- Seals the joint where dusty air passes from a robot vacuum's fixed duct into its removable dust bin.
- Both faces are flat and parallel, 3.6 mm apart with the bin seated. The opening in each is 72 × 9.5 mm.
- The duct's flange is 84 × 19.5 mm, centred on the opening to within 0.5 mm.
- The bin doesn't come straight on: it slides down along the joint and closes it at only 4 degrees. The edges of its opening are bevelled.
- Suction reaches 2,500 Pa.
- The bin must seat and lift out by hand, so this joint may press with 5 N at most.
- 60,000 a year; it stays in the robot for life.

A sliding bin wants a seal that is thick, soft and fixed to the duct, where the owner never handles it. I die-cut a frame from self-adhesive, half-closed EPDM foam.

Thickness is the main choice. At 5 mm the foam is squeezed by 1.4 mm, or 28%, so a few tenths of error in the bin's position still leave it shut. Closing at 4 degrees, the bin meets it only over the last 1.4 / sin 4° = 20 mm of its way, which keeps the rubbing short.

The frame is 5 mm wide all round, as wide as it is thick, so that it doesn't roll over when the bin slides past. Outside it measures 82 × 19.5 mm, which fits the flange. Its area is 915 mm², and at 4 kPa it presses with 3.7 N. That pressure is also above the 2.5 kPa of suction across the joint. The corners are rounded, 3 mm outside and 2 mm inside.

CAD program (build123d, mm):

```python
"""Inlet gasket."""

from build123d import *

INLET = (36, 55.5, 65)
GASKET_THICK = 5
GASKET_LAND = 5


def oblongs(width, height, places=((0, 0),), corner=0):
    with BuildSketch() as sketch:
        with Locations(*places):
            RectangleRounded(width, height, corner) if corner else Rectangle(width, height)
    return sketch.sketch


def gasket(width, height, land, thick):
    """A frame about its opening."""
    with BuildPart() as foam:
        extrude(oblongs(width + 2 * land, height + 2 * land, corner=3) - oblongs(width, height, corner=2), thick)
    return foam.part


INLET_GASKET = (2 * INLET[0], INLET[2] - INLET[1], GASKET_LAND, GASKET_THICK)

result = gasket(*INLET_GASKET)
```
